- Holds an electrical socket and an air coupling at the front of a robot's wrist, where the gripper's lines plug in.
- Datum: midway between two M6 threads, 28 apart on a level line, in the wrist's front wall. The top edge of that wall is at most 26 above this line.
- Socket and coupling each have an M16 shank, a 20 mm hexagon in front and a 20 mm nut behind. Their lines arrive from behind, over the wall.
- Someone pushing a plug home may press with 100 N.
- Dusty air, frequent handling.
- 200 a year.

The shanks and their nuts need free space behind, so the plate must stand up past the wall. I put the holes 60 and 78 above the screws: the lower nut's edge is then more than 20 above the wall.

The two holes are also 28 apart sideways. Together with the step in height that gives 33 between centres, and room for a spanner round nuts 23 across their corners. The plate is 58 wide and 112 high, with rounded corners.

When a plug is pressed home, the plate leans on the wall's top edge. Even without that support, 100 N on the upper socket would put only 7.8 N m on the screw line, where 45 of steel, 3.04 thick, is left beside the holes. That is about 113 MPa, half the yield of S235, so it needs no bend or rib.

I cut it by laser in one flat piece, with 6.6 holes for the screws and 16.5 for the shanks. Hands come near it daily, so it is tumbled before painting.

The part in CadQuery (millimetres):

```python
"""Service plate, lying on its back: +y is up on the wrist, +z points to the front. The origin is the datum between the screws, on the wall's face."""

import cadquery as cq

SHEET = 3.04
SIDES = (-1, 1)  # left, right, seen from the front
SCREW_CLEAR = 6.6  # M6, ISO 273

BULKHEAD_D = 16
SERVICE_PORTS = [(-14, 78), (14, 60)]  # socket, air
thickness = SHEET

result = (
    cq.Workplane("XY")
    .center(0, 42)
    .rect(58, 112)
    .extrude(thickness)
    .edges("|Z")
    .fillet(8)
)

holes = (
    cq.Workplane("XY")
    .pushPoints([(s * 14, 0) for s in SIDES])
    .circle(SCREW_CLEAR / 2)
    .extrude(thickness)
    .pushPoints(SERVICE_PORTS)
    .circle((BULKHEAD_D + 0.5) / 2)
    .extrude(thickness)
)

result = result.cut(holes)
```
